In a self-cleaning litter box, this part carries a turning drum and its drive over a waste drawer. Take the floor under the body's middle as datum, with x toward the entry. The drum's axis is at z 362; its barrel has a radius of 201 mm, and its ring gear reaches 218 mm at x 201 to 209.
Four 28 mm rollers on 5 x 18 mm pins sit at (-153.5, ±68.6, 271) and (311.5, ±112.6, 257), with up to 105 N on one. The pinion's shaft is at y -170.3, z 203.2, and its motor bracket stands 26 mm lower. Waste falls from a port between x -45 and 183, and nothing may hang below z 143. Seven posts support the part at z 237: (-285, ±115), (-168, 0), (-110, ±185), (244, ±189). The tub round the part leaves an oval of 809 x 529 mm at z 161. The part also holds the stand of the drum's rear hub, the drum's latch, a pinch plate with two switches, the main board, a contact block and two beam boards, and it props the entry ring. Litter dust and urine get in. Yearly need: 20,000.

Rollers and motor must hold one centre distance, so a single ABS moulding carries both. Two 4 mm pegs in the drive bay locate the bracket, and the mesh then depends on the mould and not on the fitter.

The deck lies at z 240 with 3 mm walls. Hollows sink from it: a bowl 6 mm clear of the drum's barrel, a trough of 222 mm radius for the ring gear, the drive bay and the drop opening. That opening is 242 x 244 mm at its foot, and its +y side slopes at 51 degrees to catch what leaves the port late. Everything is cut off level at z 143.

Stray litter would collect in the gear's trough, so a slot 90 mm long lets it fall into the drawer. Each roller pin drops into slots in two cheeks, whose fingers close to 4.5 mm over the 5 mm pin and snap. All of it draws straight up and down, without slides, but the pin seats must draw last. Their fingers overhang by 0.24 mm a side, and cannot spring while steel stands behind them. So the cores of the four seats must ride on the ejector plate until the cheeks, up to 36 mm tall, are clear of the mould, and only then leave the seats.

The model, in CadQuery:

```python
"""Cradle."""

import math
import cadquery as cq


def sin(angle):
    return math.sin(math.radians(angle))


def cos(angle):
    return math.cos(math.radians(angle))


def tan(angle):
    return math.tan(math.radians(angle))


def polar(angle, r):
    """y and z from the drum's axis, at an angle from the bottom toward +y."""
    return r * sin(angle), -r * cos(angle)


WALL = 3
DRAFT = 1
RIB_DRAFT = 0.55
ROUND = WALL / 2
PILOT = {2.2: 1.7, 2.9: 2.3, 3.5: 2.8}  # for thread-forming screws
CLEAR = {2.2: 2.5, 2.9: 3.2, 3.5: 3.9, 3: 3.4, 4: 4.4}
BOSS = {2.2: 2.5, 2.9: 3.2, 3.5: 3.8}  # radius at the tip
LEAD_HOLE, LEAD_SLOT = 10, 17  # the hole passes a three-way plug, the slot one of six ways
FULL = 2.9  # how full the plan is; 2 would be an ellipse
STEP = 15  # degrees between the stations round the plan
POSTS = [(-285, -115), (-285, 115), (-168, 0), (-110, -185), (-110, 185), (244, -189), (244, 189)]
WAY_OUT = 143  # the drop opening's foot; nothing over the drawer hangs lower
AXIS_Z = 362
SHOULDER = -137
CONE_END = 36
JOINT = 205
MOUTH_SHOULDER = 298
MOUTH = 320
REAR_NECK_R = 100
SHOULDER_R = 140
DRUM_R = 201
DRUM_ROUND = 53
FRONT_NECK_R = 140
PORT_X = (-45, JOINT - 22)
ENTRY_X = MOUTH + 3
ENTRY_R = 135
ENTRY_DRAFT = 1.5
ENTRY_REST_X = 355
LATCH_X = MOUTH + 2
LATCH_Z = 172
LATCH_FOOT = 18
LATCH_FOOT_W = 52
LATCH_HOLES = [(6, -19), (6, 19)]
LATCH_GATE_ROOM = 1.5  # in the latch's well, for the gate's vestige on the foot's toe
MODULE = 2
RING_TEETH = 216
PINION_TEETH = 16
PINION_SHIFT = 0.3
PINION_ANGLE = -47
MESH_PLAY = 0.3  # on the centre distance, for the ring's run-out and growth
PINION_Y, PINION_DROP = polar(PINION_ANGLE, MODULE * ((RING_TEETH + PINION_TEETH) / 2 + PINION_SHIFT) + MESH_PLAY)
PINION_Z = AXIS_Z + PINION_DROP
MOTOR_X = JOINT - 13
MOTOR_OFF = 7
BRACKET_DROP = 26
BRACKET_HOLES, BRACKET_DOWELS = ([(-16, -MOTOR_OFF + side * y) for side in (-1, 1)] for y in (26, 14))
BRACKET_PEG = 4  # two pegs of the cradle fix the mesh
ROLLER_R = 14
ROLLER_W = 12
ROLLER_PIN = 5
ROLLER_PIN_L = 18
ROLLER_X = (-153.5, 311.5)
NECKS, ROLLER_ANGLES = (REAR_NECK_R, FRONT_NECK_R), (37, 47)
ROLLERS = [(x, side * (r + ROLLER_R) * sin(a), AXIS_Z - (r + ROLLER_R) * cos(a)) for x, r, a in zip(ROLLER_X, NECKS, ROLLER_ANGLES) for side in (-1, 1)]
DECK, CRADLE_LOW, CRADLE_FLANGE, CRADLE_ROWS = 240, 161, (403.5, 263), [(392, 251), (388, 247)]
BOWL_GAP, BOWL_ROUND, TROUGH_X, TROUGH_R, TROUGH_SLOT, ENTRY_TROUGH_R = 6, 2, (JOINT - 15, JOINT + 13), 222, 45, 144
DROP_X, DROP_Y, CHUTE_Y, CHUTE_LOW = (PORT_X[0] - 12, PORT_X[1] + 2), -120, (124, 202), WAY_OUT  # the chute stays 32 or more from the drum
BAY_X, BAY_Y, BAY_FLOOR, BAY_HOLE = (MOTOR_X - 86, MOTOR_X + 29), (-215, -141), PINION_Z - BRACKET_DROP, (MOTOR_X - 76, PINION_Y - MOTOR_OFF)
DRIVE_COVER_SCREWS = [(BAY_X[0] - 10, -205), (BAY_X[1] + 10, -205)]
PINCH_X = sum(DROP_X) / 2
PINCH_Y = 214
PINCH_Z = DECK + 7
PINCH_NECK = 14
PINCH_NECK_T = 2
PINCH_FOOT = 13
PINCH_HOLES = [(side * 65, (PINCH_NECK + PINCH_FOOT) / 2) for side in (-1, 1)]
FIN_Y = -4.3
FIN_W = 24
FIN_T = 3.4
SUB_MICROSWITCH_LEVER_HX = -8.6  # lever's hinge along x
SUB_MICROSWITCH_LEVER_REACH = 16  # lever's length from its hinge
SUB_MICROSWITCH_LEVER_LIFT = 12.5  # lever's slope at rest
SUB_MICROSWITCH_LEVER_WIDE = 3.6  # lever width
SUB_MICROSWITCH_LEVER_T = 6.4  # case thickness
SUB_MICROSWITCH_LEVER_PITCH = 9.5  # between the mounting holes
SUB_MICROSWITCH_LEVER_FREE = 11.21  # lever's top at rest, above the holes
SWITCH_Z, SWITCH_X = 207, SUB_MICROSWITCH_LEVER_HX + SUB_MICROSWITCH_LEVER_REACH * cos(SUB_MICROSWITCH_LEVER_LIFT)
SWITCH_Y = FIN_T / 2 + SUB_MICROSWITCH_LEVER_FREE - (PINCH_Z - SWITCH_Z + (SUB_MICROSWITCH_LEVER_T - SUB_MICROSWITCH_LEVER_WIDE) / 2) * tan(RIB_DRAFT)
SWITCHES = [(PINCH_X - side * SWITCH_X, PINCH_Y + FIN_Y + side * SWITCH_Y) for side in (-1, 1)]  # for the return and for the dump; both levers' tips lie on the fin
BEAM_HOLE = 17.5
MOUTH_BEAM_X, MOUTH_BEAM_Y, MOUTH_BEAM_Z = 334, 140, 286
STAND_HOLE = -217
STAND_SCREWS = [(x, y) for x in (-197, -217) for y in (-33, 33)]
MAIN_X = -300
MAIN_Z = 246
WIRE_SLOT = 54
WIRE_SLOT_W = 11
MAIN_HOLES = [(x, y) for x in (-30, 30) for y in (-55, 55)]
COVER_SCREW = 73.5
CONTACT_Y = -239
CONTACT_SCREW = 21.5
CONTACT_PITCH = 5
CONTACT_WAYS = 6


def outline(points):
    """A face through corners (x, y) or (x, y, radius)."""
    face = cq.Face.makeFromWires(cq.Wire.makePolygon([cq.Vector(p[0], p[1], 0) for p in points], close=True))
    for x, y, radius in (p for p in points if len(p) > 2 and p[2] > 0):
        corner = min(face.Vertices(), key=lambda v: math.hypot(v.X - x, v.Y - y))
        face = face.fillet2D(radius, [corner])
    return face


def oblong(x0, x1, y0, y1, radius=0):
    return outline([(x0, y0, radius), (x1, y0, radius), (x1, y1, radius), (x0, y1, radius)])


def prism(face, root, tip, draft=0.0, on=cq.Plane.XY()):
    """The face extruded from root to tip, narrowing by the draft."""
    body = cq.Solid.extrudeLinear(face, cq.Vector(0, 0, tip - root), draft)
    return cq.Workplane(obj=body.moved(cq.Location(on) * cq.Location(cq.Vector(0, 0, root))))


def pad(x0, x1, y0, y1, root, tip, radius=0, draft=DRAFT):
    return prism(oblong(min(x0, x1), max(x0, x1), min(y0, y1), max(y0, y1), radius), root, tip, draft)


def turned(points, at=((0, 0),), on=cq.Plane.XY()):
    """A profile (r, z) revolved about the plane's normal, at each of the places."""
    profile = outline(points).moved(cq.Location(cq.Plane.XZ()))
    body = cq.Solid.revolve(profile, 360, cq.Vector(0, 0, 0), cq.Vector(0, 0, 1))
    return cq.Workplane("XY").newObject([body.moved(cq.Location(on) * cq.Location(cq.Vector(x, y, 0))) for x, y in at])


def pegs(at, radius, root, tip, draft=RIB_DRAFT, on=cq.Plane.XY()):
    """Round pegs of that radius at the tip, wider toward the root."""
    return turned([(0, root), (radius + abs(tip - root) * tan(draft), root), (radius, tip), (0, tip)], at, on)


def bores(at, d, start, end):
    return pegs(at, d / 2, start, end, 0)


def pilots(at, screw, mouth, floor):
    """Pilot holes with a lead-in."""
    r, way = PILOT[screw] / 2, math.copysign(0.4, floor - mouth)
    return turned([(0, mouth), (r + 0.4, mouth), (r, mouth + way), (r, floor), (0, floor)], at)


def bosses(body, at, screw, root, tip, floor):
    return body.union(pegs(at, BOSS[screw], root, tip)).cut(pilots(at, screw, tip, floor))


def edges_at(body, level):
    """The edges that lie in one plane across the z axis."""
    return body.edges().filter(lambda e: all(abs(e.positionAt(t).z - level) < 0.001 for t in (0, 0.3, 0.7)))


def seams(joined, *parts):
    """The edges in which the joined parts meet, above the drop opening's foot."""
    own = cq.Compound.makeCompound([e for part in parts for e in part.edges().vals()])

    def is_seam(edge):
        middle = edge.positionAt(0.5)
        return middle.z > WAY_OUT + 0.1 and own.distance(cq.Vertex.makeVertex(*middle.toTuple())) > 0.001

    return joined.edges().filter(is_seam)


def plan_point(a, b, angle, z):
    r = (abs(cos(angle)) ** FULL + abs(sin(angle)) ** FULL) ** (-1 / FULL)
    return cq.Vector(a * r * cos(angle), b * r * sin(angle), z)


def ring(points):
    """A closed spline through the stations."""
    points = points[9:] + points[:9]
    return cq.Wire.assembleEdges([cq.Edge.makeSpline(points, periodic=True, parameters=list(range(len(points) + 1)))])


def plan(z, a, b):
    return ring([plan_point(a, b, angle, z) for angle in range(0, 360, STEP)])


def plans(rows):
    """A ruled loft through plans (z, half length, half width)."""
    return cq.Workplane(obj=cq.Solid.makeLoft([plan(z, a, b) for z, a, b in rows], True))


def entry_radius(x):
    return ENTRY_R + (x - ENTRY_X) * tan(ENTRY_DRAFT)


def both_sides(points):
    return [(x, side * y) for x, y in points for side in (-1, 1)]


def bowl(grow):
    """The room that the drum and its ring gear turn in."""
    wide, start, end = DRUM_R + BOWL_GAP + grow, SHOULDER - 3 - grow, MOUTH_SHOULDER + 2 + grow
    corner, lip = BOWL_ROUND + grow, BOWL_ROUND + WALL - grow
    return turned(
        [
            (0, start - 6),
            (SHOULDER_R + 4 + 0.7 * grow, start, corner),
            (wide, CONE_END - 0.2 * grow, 20 + grow),
            (wide, TROUGH_X[0] - 1 - grow, lip),
            (TROUGH_R + grow, TROUGH_X[0] - grow, corner),
            (TROUGH_R + grow, TROUGH_X[1] + grow, corner),
            (wide, TROUGH_X[1] + 1 + grow, lip),
            (wide - 1, end - 1, DRUM_ROUND + grow),
            (0, end + 7),
        ],
        on=cq.Plane(origin=(0, 0, AXIS_Z), xDir=(0, 0, 1), normal=(1, 0, 0)),
    )


def hopper_plan(z, grow):
    """The drop opening at one height; its +y side is the chute."""
    out, slope = grow + (z - CHUTE_LOW) * tan(DRAFT), (CHUTE_Y[1] - CHUTE_Y[0]) / (DECK - CHUTE_LOW)
    face = oblong(DROP_X[0] - out, DROP_X[1] + out, DROP_Y - out, CHUTE_Y[0] + slope * (z - CHUTE_LOW) + grow * math.hypot(1, slope), 4 + grow)
    return face.outerWire().moved(cq.Location(cq.Vector(0, 0, z)))


def hopper(grow):
    return cq.Workplane(obj=cq.Solid.makeLoft([hopper_plan(z, grow) for z in (CHUTE_LOW, DECK + 1)], True))


def drive_bay(grow):
    bay = pad(BAY_X[0] - grow, BAY_X[1] + grow, BAY_Y[0] - grow, BAY_Y[1] + grow, DECK + 1, BAY_FLOOR - grow, 4 + grow)
    return edges_at(bay, BAY_FLOOR - grow).fillet(ROUND + grow)


def entry_trough(grow):
    return pegs([(0, AXIS_Z)], ENTRY_TROUGH_R + grow, CRADLE_FLANGE[0] + 40, MOUTH_SHOULDER - 10, 0, cq.Plane.YZ())


def latch_well(grow):
    well = 0.3 + grow + (DECK - LATCH_Z) * tan(DRAFT)
    return pad(MOUTH_SHOULDER + 7 - well, LATCH_X + LATCH_FOOT + LATCH_GATE_ROOM + well, -LATCH_FOOT_W / 2 - well, LATCH_FOOT_W / 2 + well, DECK, LATCH_Z - grow, 2.5 + well)


HOLLOWS = [(bowl, BOWL_ROUND), (hopper, ROUND), (drive_bay, 1), (entry_trough, ROUND), (latch_well, 0.5)]  # each with the radius in which its wall meets those before it


def cradle_rows(inset):
    return [(z, a - inset, b - inset) for z, (a, b) in zip((CRADLE_LOW, DECK - inset), CRADLE_ROWS)]


MOUTH_BEAM_SCREWS = both_sides([(MOUTH_BEAM_X - BEAM_HOLE, MOUTH_BEAM_Y), (MOUTH_BEAM_X + BEAM_HOLE, MOUTH_BEAM_Y)])
SWITCH_SCREWS = [(x + side * SUB_MICROSWITCH_LEVER_PITCH / 2, y) for x, y in SWITCHES for side in (-1, 1)]
PINCH_SCREWS = [(PINCH_X + x, PINCH_Y + y) for x, y in PINCH_HOLES]
LATCH_SCREWS = [(LATCH_X + x, y) for x, y in LATCH_HOLES]
BRACKET_SCREWS, BRACKET_PEGS = ([(MOTOR_X + x, PINION_Y + y) for x, y in holes] for holes in (BRACKET_HOLES, BRACKET_DOWELS))
MAIN_SCREWS = [(MAIN_X + x, y) for x, y in MAIN_HOLES]
COVER_SCREWS = both_sides([(MAIN_X, COVER_SCREW)])
CONTACT_SCREWS = [(-CONTACT_SCREW, CONTACT_Y), (CONTACT_SCREW, CONTACT_Y)]
DECK_SCREWS = STAND_SCREWS + COVER_SCREWS + CONTACT_SCREWS + DRIVE_COVER_SCREWS
MOUTH_LEADS = both_sides([(MOUTH_BEAM_X - 22, MOUTH_BEAM_Y + 32)])


def roller_lug(z):
    """Two cheeks that take the load toward +y, each with a finger that snaps over the pin and a rib that stops its end; from the pin's centre."""
    root, r = DECK - 1 - z, ROLLER_PIN / 2
    left, right = (pad(way * (ROLLER_W / 2 + 0.2), way * (ROLLER_PIN_L / 2), -r - 2.4, 7.5, root, 4.5, draft=RIB_DRAFT) for way in (-1, 1))
    snap = outline([(0.24 - r, 0), (r - 0.24, 0), (r - 0.24, 2), (r + 0.6, 5), (-r - 0.6, 5), (0.24 - r, 2)])
    lug = (
        left.union(right)
        .cut(pegs([(0, 0)], r, -ROLLER_PIN_L, ROLLER_PIN_L, 0, cq.Plane.YZ()))
        .cut(prism(snap, -ROLLER_PIN_L, ROLLER_PIN_L, on=cq.Plane.YZ()))
        .cut(pad(-ROLLER_PIN_L, ROLLER_PIN_L, 0.24 - r, 1.5 - r, 0, -15, draft=RIB_DRAFT))
    )
    for way in (-1, 1):
        lug = lug.union(pad(way * (ROLLER_PIN_L / 2), way * (ROLLER_PIN_L / 2 + 2), -0.8, 2, root, 2, draft=RIB_DRAFT))
        lug = lug.union(pad(way * (ROLLER_PIN_L / 2 - 1), way * (ROLLER_PIN_L / 2 + 1), -0.6, 1.8, root, -r - 0.5, draft=RIB_DRAFT))
    return lug


under, peg, (a, b) = DECK - WALL, BRACKET_PEG / 2, cradle_rows(WALL / 2)[1][1:]
underside = edges_at(plans(cradle_rows(WALL)), under).fillet(ROUND)

cradle = edges_at(plans(cradle_rows(0)), DECK).fillet(ROUND + WALL)
flange = cq.Solid.extrudeLinear(cq.Face.makeFromWires(plan(CRADLE_LOW, *CRADLE_FLANGE)), cq.Vector(0, 0, WALL))
cradle = cradle.union(cq.Workplane(obj=flange))
cradle = edges_at(cradle, CRADLE_LOW + WALL).sort(lambda e: e.Length())[0].fillet(ROUND)
cradle = cradle.cut(underside)

for hollow, radius in HOLLOWS:
    wall = hollow(WALL).intersect(plans([(WAY_OUT - 20, a, b), (DECK - WALL / 2, a, b)]))
    joined = cradle.union(wall)
    cradle = seams(joined, cradle, wall).fillet(radius)
cradle = cradle.cut(cq.Workplane("XY", origin=(0, 0, WAY_OUT - 50)).box(1000, 700, 100))

cradle = (
    cradle.union(pegs(SWITCH_SCREWS, BOSS[2.2], under, SWITCH_Z))
    .union(pegs(BRACKET_SCREWS, BOSS[3.5], BAY_FLOOR - 1, BAY_FLOOR - 12))
    .union(pegs(LATCH_SCREWS, BOSS[2.9], LATCH_Z - 1, LATCH_Z - 8.5))
)
for hollow, _ in HOLLOWS:
    cradle = cradle.cut(hollow(0))
cradle = (
    cradle.cut(pilots(SWITCH_SCREWS, 2.2, SWITCH_Z, SWITCH_Z + 9))
    .cut(pilots(BRACKET_SCREWS, 3.5, BAY_FLOOR, BAY_FLOOR - 12))
    .cut(pilots(LATCH_SCREWS, 2.9, LATCH_Z, LATCH_Z - 8.5))
    .union(turned([(0, BAY_FLOOR), (peg, BAY_FLOOR), (peg - 0.03, BAY_FLOOR + 3), (peg - 0.7, BAY_FLOOR + 4), (0, BAY_FLOOR + 4)], BRACKET_PEGS))
    .cut(pad(TROUGH_X[0] + 1, TROUGH_X[1] - 1, -TROUGH_SLOT, TROUGH_SLOT, WAY_OUT + 7, WAY_OUT, 3, 0))  # stray litter leaves the ring gear's trough here
    .cut(pad(MOUTH_SHOULDER + 7, LATCH_X - 0.5, -LATCH_FOOT_W / 2, LATCH_FOOT_W / 2, LATCH_Z, LATCH_Z - WALL, 3, 0))  # what is kicked over the mouth's lip falls into the drawer here
)
for at in ROLLERS:
    cradle = cradle.union(roller_lug(at[2]).rotate((0, 0, 0), (0, 0, 1), 180 if at[1] < 0 else 0).translate(at))
cradle = (
    cradle.union(pad(ENTRY_REST_X - 1.2, ENTRY_REST_X + 1.2, -20, 20, AXIS_Z - ENTRY_TROUGH_R - 1, AXIS_Z - entry_radius(ENTRY_REST_X) - WALL - 0.5, draft=RIB_DRAFT))  # props the entry ring under a cat
    .union(pegs(MOUTH_BEAM_SCREWS, 3.7, DECK - 1, MOUTH_BEAM_Z))
    .cut(pegs(MOUTH_BEAM_SCREWS, 1.7, under, MOUTH_BEAM_Z - 13))
    .cut(pilots(MOUTH_BEAM_SCREWS, 2.9, MOUTH_BEAM_Z, MOUTH_BEAM_Z - 11))
)
cradle = bosses(cradle, MAIN_SCREWS, 2.9, DECK, MAIN_Z, under)
cradle = bosses(cradle, PINCH_SCREWS, 2.9, DECK, PINCH_Z - PINCH_NECK_T, under)
cradle = (
    cradle.union(pegs(DECK_SCREWS, BOSS[2.9], under, DECK - 8.5))
    .cut(pilots(DECK_SCREWS, 2.9, DECK, DECK - 8.5))
    .cut(bores(POSTS, CLEAR[3.5], under, DECK))
    .union(turned([(BOSS[3.5] + 0.2, under), (BOSS[3.5] + 2.2, under), (BOSS[3.5] + 2.1, under - 3), (BOSS[3.5] + 0.8, under - 3)], POSTS))  # the posts centre in these
    .cut(bores(MOUTH_LEADS, LEAD_HOLE, under, DECK))
    .cut(bores([BAY_HOLE], LEAD_HOLE, BAY_FLOOR - WALL, BAY_FLOOR))
)

# slots for the main board's leads, the stand's lead, all six tails of the contacts, and the pinch plate's fin
for x, y, length, width, radius in [
    (MAIN_X - WIRE_SLOT, 0, WIRE_SLOT_W, 104, 4),
    (MAIN_X + WIRE_SLOT, 0, WIRE_SLOT_W, 104, 4),
    (STAND_HOLE, 0, 8, LEAD_SLOT, 2),
    (0, CONTACT_Y, CONTACT_WAYS * CONTACT_PITCH + 1, 7, 2),
    (PINCH_X, PINCH_Y + FIN_Y, FIN_W + 4, FIN_T + 4, 1),
]:
    cradle = cradle.cut(pad(x - length / 2, x + length / 2, y - width / 2, y + width / 2, under, DECK, radius, 0))

result = cradle
```
